With its cover open, a switch must refuse to turn on. This pawl locks the drive disc, and the closing cover releases it. From the disc's centre, the pawl's 6 mm pivot stud lies 30 mm towards the load end and 54 mm towards the cover, and the closed cover's inner face is 79 mm away. The disc is 3 mm thick with a 38 mm radius. At OFF its notch, 10.8 mm wide and 5.5 mm deep, faces 54° from the pointer end towards the cover; switching on moves the notch towards the pointer end. A tension spring of 12 N pulls towards the pointer end from a 4 mm pin on the pawl. A 200 N heave at 106 mm, less 5 Nm taken by the main spring, leaves 16 Nm, or 480 N at the notch. Dry indoor hall; 1,500 pieces a year.

The cover pushes towards the duct, while the nose must move away from the disc, towards the cover. Tail and nose therefore lie on opposite sides of the pivot. With the cover shut, the nose stands 3 mm off the disc, so the disc still runs free when the cover is 2 mm short of closed at the tail. With it open, the pawl turns about 8° and the 8 mm nose drops into the notch.

The pivot lies behind the nose, so a disc pushed towards ON pulls on the pawl's arm. The force passes the pivot on the side that draws the nose deeper, so heaving can't throw it out.

The nose's root is the weak section: 480 N x 11 mm on 8 x 3 mm gives about 165 MPa, under half the yield of S355. That is to be tested with a real heave. The arm behind is 11 mm wide. The spring's pin sits 12 mm from the pivot, for 0.14 Nm, which the cover overcomes with about 4 N. The shape is laser-cut from 3 mm plate and zinc-plated.

The model, in CadQuery:

```python
"""Pawl. Its nose drops into the drive disc when the cover leaves its tail; the disc's push draws it in.

Drawn as it stands with the cover shut. The origin is the pivot, not the disc's centre; x points to the pointer end, y away from the cover.
"""

from math import atan2, cos, degrees, radians, sin
import cadquery as cq

DEPTH = 124
PLATE = 3
AXIS_X, AXIS_Z = -214, 45  # the disc's centre, from the box's pointer end and from its back
SHAFT = cq.Vector(AXIS_X, -AXIS_Z)
PIN_D = 6
PLAY = 0.2
DISC_R = 38
PAWL_AT = cq.Vector(-30, -54)
PAWL_EYE = cq.Vector(0, -12)
PAWL_TAIL = -40
NOTCH_ANGLE = 306
NOSE_W = 8
GROOVE_D = 4


def polar(r, angle):
    return cq.Vector(r * cos(radians(angle)), r * sin(radians(angle)))


def arm(end, width):
    return (
        cq.Workplane("XY")
        .center(end.x / 2, end.y / 2)
        .slot2D(end.Length + width, width, degrees(atan2(end.y, end.x)))
        .extrude(PLATE)
    )


elbow = DISC_R + 20
nose = (
    cq.Workplane("XY", origin=(-PAWL_AT).toTuple())
    .transformed(rotate=(0, 0, NOTCH_ANGLE))
    .center((DISC_R + 3 + elbow) / 2, 0)
    .rect(elbow - DISC_R - 3, NOSE_W)
    .extrude(PLATE)
)
pawl = (
    cq.Workplane("XY")
    .circle(9)
    .extrude(PLATE)
    .union(arm(polar(elbow, NOTCH_ANGLE) - PAWL_AT, 11))
    .union(arm(cq.Vector(PAWL_TAIL, 4 - DEPTH - (SHAFT + PAWL_AT).y), 8))
    .union(arm(PAWL_EYE, 12))
    .union(nose)
    .faces(">Z")
    .workplane(origin=(0, 0, 0))
    .hole(PIN_D + PLAY)
    .pushPoints([(PAWL_EYE.x, PAWL_EYE.y)])
    .hole(GROOVE_D)
)

result = pawl
```
